Magnets of a servo rotor sit on this piece, which joins them to the shaft and carries their flux from pole to pole.

Requirements, from the shaft's axis:
- Shaft seat 20.022 to 20.035 mm. The hub is pressed on and must not slip at 4 N m in either direction, or when warm.
- Eight magnets, evenly spaced, each with a flat underside 11.6 wide, 25.2 long and 3.5 thick in the middle. Their round backs lie on a 37 mm circle. They are glued on, centred by a jig.
- Row length 25.4 mm; a second row follows directly.
- Low inertia; 5,000 rpm; up to 125 °C.
- 16,000 hubs a year.

The magnets are 3.5 thick under a 37 circle, so their seats lie 15 from the axis: an octagon 30 across flats. That section is constant along the length, ideal for pressing from powder. At 16,000 a year it saves milling eight flats on every hub. Sintered steel also carries the flux.

Corners have a 0.8 radius, which is easier on the press die. It still leaves flats 11.8 wide, so a magnet of 11.6 rests on its full width. The hub has no ribs between the magnets, as the jig does the centring.

The wall is 5 at the flats. More iron outward isn't possible, and a larger bore would only need a thicker shaft.

Sintering can't hold the bore closely enough for a press fit, so it is bored and ground to 20 H6. That gives 0.009 to 0.035 of interference. One end has a 0.5 chamfer to start it on the shaft.

The part in FreeCAD (millimetres):

```python
"""Rotor hub."""

import math

import FreeCAD as App
import Part
from FreeCAD import Vector

LEAD_IN = 0.5
POLES = 8
ROW_L = 25.4
CORE_SEAT_D, CORE_FLATS, CORE_CORNER_R = 20, 30, 0.8


def rotor_hub_outline():
    """Eight flat seats, on which a gluing jig centres the magnets."""
    corner_r = CORE_FLATS / 2 / math.cos(math.pi / POLES)
    angles = [(2 * i + 1) * math.pi / POLES for i in range(POLES)]
    points = [Vector(corner_r * math.cos(a), corner_r * math.sin(a), 0) for a in angles]
    return Part.Face(Part.makePolygon(points + points[:1]))


hub = rotor_hub_outline().extrude(Vector(0, 0, ROW_L))
corners = [e for e in hub.Edges if e.BoundBox.ZLength > ROW_L / 2]
hub = hub.makeFillet(CORE_CORNER_R, corners)

lead_in = Part.makeCone(CORE_SEAT_D / 2 + LEAD_IN, CORE_SEAT_D / 2, LEAD_IN)
seat = Part.makeCylinder(CORE_SEAT_D / 2, ROW_L - LEAD_IN, Vector(0, 0, LEAD_IN))
hub = hub.cut(lead_in.fuse(seat))

result = hub
Part.show(result)
```
